Joins a folding rotor arm to the side beam of a spraying drone. Datum: the hinge pin's axis at mid-height; x toward the folded arm, y toward the beam, z along the pin.

- Beam face at y = 70, with 6.6 mm holes at x = −28, 22 and 49, z = ±30.5; screws come from inside.
- Pin: 12 mm, for a grip of 86 mm.
- Arm: its hinge end is 68 mm high over the bush flanges. It swings 128° and, when open, points 131.5° from x, away from the beam. It must stop there on a face square to it, 16 mm behind the pin.
- Latch lever: 6 mm dowel at x = −59.9, y = 53.0; the lever's slot is 10 mm wide.
- A 15 mm harness and a 10 mm hose come through a beam window, x −40 to 12, z ±17, and loop round the pin.
- Loads: 440 N m bending the arm upward; 1.2 kN latch force.
- Outdoors, wet. 40,000 a year.

The corner must hold the pin at both ends, stop the arm and let cables through its middle. I make it a hollow wedge between two fork plates, die cast in A380, because 40,000 a year pays for the die and a solid block would be heavy.

The wedge's sloping wall, 4 mm thick, is the stop. Fork faces and stop are milled in one set-up, so the arm meets the stop squarely. The faces are 68.2 mm apart, 0.1 mm clear of each bush flange.

At 440 N m the plates, 77 mm apart between centres, each take 5.7 kN from the pin. They are about 5 mm thick, with a strap of nearly 9 mm where the pin passes. Both eyes are reamed in line.

A window of 33.5 × 37 mm behind the pin passes harness and hose. Six bosses are tapped M6 for the beam's screws. A lug about 9 mm thick enters the lever's slot.

The part in build123d (millimetres):

```python
"""Hinge corner."""

import math
from collections import namedtuple
from build123d import *

Bore = namedtuple("Bore", "at along d depth kind", defaults=["clear"])
PITCH = {3: 0.5, 4: 0.7, 5: 0.8, 6: 1, 8: 1.25, 10: 1}
DOWN = (0, 0, -1)
SIDE = Plane.XZ
CUT, CLIP = Mode.SUBTRACT, Mode.INTERSECT
DRAFT = 1.5


def polar(r, angle):
    return r * math.cos(math.radians(angle)), r * math.sin(math.radians(angle))


PIN_Y = 280
FOLD, SPLAY = 128, 3.5  # travel of an arm, and its angle to the side beam when folded
BEAM_Y = 210
OPEN = -SPLAY - FOLD  # direction of the open arm, seen from its corner
STOP_BACK = 16  # the stop faces lie behind the pin
CORNER_BACK = PIN_Y - BEAM_Y
CORNER_BOLTS = [(x, z) for x in (-28, 22, 49) for z in (-30.5, 30.5)]
PIN_D = 12
FORK_IN = 34.1
FORK_PLATE = 39
FORK_OUT = 43
LEVER_OUT = 80


def opened(along, out):
    """A point of the open arm in its corner's plane: along the arm, and out from the pin."""
    return tuple(a + b for a, b in zip(polar(along, OPEN), polar(out, OPEN - 90)))


STOP_PLANE = Plane((*opened(-STOP_BACK, 0), 0), (*opened(0, 1), 0), (*opened(1, 0), 0))


def outline(*corners):
    """A polygon; a corner's third number rounds it."""
    with BuildSketch() as flat:
        Polygon(*[c[:2] for c in corners], align=None)
        for x, y, r in (c for c in corners if len(c) > 2):
            fillet(flat.vertices().sort_by_distance((x, y, 0))[0], r)
    return flat.sketch


def oblong(x0, x1, y0, y1, r=0):
    with BuildSketch() as flat:
        with Locations(((x0 + x1) / 2, (y0 + y1) / 2)):
            RectangleRounded(abs(x1 - x0), abs(y1 - y0), r) if r else Rectangle(abs(x1 - x0), abs(y1 - y0))
    return flat.sketch


def centred(w, h, r=0, x=0, y=0):
    return oblong(x - w / 2, x + w / 2, y - h / 2, y + h / 2, r)


def discs(d, *centres):
    with BuildSketch() as flat:
        with Locations(*(centres or [(0, 0)])):
            Circle(d / 2)
    return flat.sketch


def stroke(a, b, w):
    """A bar with round ends from a to b."""
    with BuildSketch() as flat:
        with Locations(((a[0] + b[0]) / 2, (a[1] + b[1]) / 2)):
            SlotCenterToCenter(math.dist(a, b), w, rotation=math.degrees(math.atan2(b[1] - a[1], b[0] - a[0])))
    return flat.sketch


def pad(sketch, start, end, taper=0, on=Plane.XY, mode=Mode.ADD):
    """Extrudes a sketch, or a list of them, from start to end over a plane; with taper it narrows toward end."""
    run, solids = Vector(0, 0, end - start), []
    for face in [f for s in sketch for f in s.faces()] if isinstance(sketch, list) else sketch.faces():
        solid = Solid.extrude(face, run)
        if taper:
            solid = solid.draft([f for f in solid.faces() if abs(f.normal_at().Z) < 0.5], Plane((0, 0, 0), z_dir=run), taper)
        solids.append(solid.moved(on.offset(start).location))
    add(solids, mode=mode)


def turned(*profile, on=Plane.XY, mode=Mode.ADD):
    """Revolves (radius, height) corners about the plane's normal."""
    add(Solid.revolve(outline(*profile).face().moved(Plane.XZ.location), 360, Axis.Z).moved(on.location), mode=mode)


def pilot_of(hole):
    """Diameter and depth of the drill that goes before a tap."""
    return (hole.d - PITCH[hole.d], hole.depth + 3 * PITCH[hole.d]) if hole.kind == "tap" else (hole.d, hole.depth)


def drilled(holes):
    cutters = []
    for hole in holes:
        d, depth = pilot_of(hole)
        thread = [(hole.d / 2, hole.depth), (d / 2, hole.depth)] if hole.kind == "tap" else []
        cutters.append(lathe_part((0, -1), (hole.d / 2, -1), *thread, (d / 2, depth), (0, depth + 0.3 * d)).moved(Plane(hole.at, z_dir=hole.along).location))
    add(cutters, mode=CUT)


def cored(holes, depth):
    """Tapered leads that a die leaves for the drill."""
    for hole in holes:
        pad(discs(pilot_of(hole)[0] - 0.5), 0, depth, 1, Plane(hole.at, z_dir=hole.along), CUT)


def lathe_part(*profile):
    with BuildPart() as part:
        turned(*profile)
    return part.part


STOP_POCKET = (-40, 71, -FORK_IN, FORK_IN, 8.5)
CORNER_HOLES = [Bore((0, 0, FORK_OUT), DOWN, PIN_D, 2 * FORK_OUT + 1, "ream"), Bore((*opened(0, LEVER_OUT), 4.5), DOWN, 6.1, 10, "ream"),
                *[Bore((x, CORNER_BACK, z), (0, -1, 0), 6, 14.5 if x < 0 else 16.5, "tap") for x, z in CORNER_BOLTS]]
WEDGE_OUT, WEDGE_HEEL = 84, (19, 18.2)


def corner_casting():
    """A hollow wedge between two fork plates; its sloping wall is the open arm's stop. A strap on each plate carries the pin."""
    back, (cx, cy), stock, (hx, hy) = CORNER_BACK, opened(0, LEVER_OUT), 0.5, WEDGE_HEEL
    with BuildPart() as fork:
        pad(outline((62, back), (-64, back), (-48, 39, 10), (0, -25.5, 16), (58, 52, 10)), -46, 46)
        pad(centred(200, 2 * (FORK_IN - 0.1)), 18, -back, 0.6, SIDE, CUT)
    with BuildPart() as hollow:
        pad(outline(opened(-STOP_BACK - 4, WEDGE_OUT + 1), opened(-STOP_BACK - 4, 11), (hx - 3, hy + 4), (27.3, back + 1)), -40, 40)
        roof = [(-45, 33, 3), (-25, 33), (-21, 35.6), (13, 35.6), (17, 33), (40, 33, 3)]
        pad(outline(*roof, *[(x, -z, *r) for x, z, *r in reversed(roof)]), -back, 0, 1, SIDE, CLIP)
        for x, z in CORNER_BOLTS[:4]:
            pad(stroke((x, z), (x, 1.4 * z), 12), -19, -back, 1.1, SIDE, CUT)
    with BuildPart() as lug:
        pad(outline((cx - 10, back), (cx - 7.2, cy - 7.5, 7), (cx + 7.2, cy - 7.5, 7), (cx + 10, back)), -6, 6)
        pad(centred(200, 9.4), -back, 0, 1, SIDE, CLIP)
    with BuildPart() as part:
        add(fork.part)
        pad(outline(opened(stock - STOP_BACK, WEDGE_OUT), opened(stock - STOP_BACK, 10), WEDGE_HEEL, (30.5, back - 3)), -36, 36)
        pad(oblong(-72, 62, -42, 42), -back, 5 - back, DRAFT, SIDE)
        add(lug.part)
        for x, z in CORNER_BOLTS[4:]:
            pad(stroke((x, z), (x, 1.1 * z), 11.5), 4 - back, 14 - back, 2, SIDE)
        section = [(-100, FORK_PLATE + 0.6), (-19, FORK_PLATE + 0.6), (-14, FORK_OUT + 0.6), (11, FORK_OUT + 0.6), (16, FORK_PLATE + 0.6), (100, FORK_PLATE + 0.6)]
        pad(outline(*section, *[(x, -z) for x, z in reversed(section)]), -back, 20, 0.6, SIDE, CLIP)
        add(hollow.part, mode=CUT)
        pad(oblong(-37.5, -4, -18.5, 18.5, 11), -back, -10, 1, SIDE, CUT)  # cable way
        cored(CORNER_HOLES[2:6], 16.5)
        cored(CORNER_HOLES[6:], 12)
    return part.part


with BuildPart() as part:
    add(corner_casting())
    pad(oblong(*STOP_POCKET), 0, 40, on=STOP_PLANE, mode=CUT)
    drilled(CORNER_HOLES)

result = part.part
```
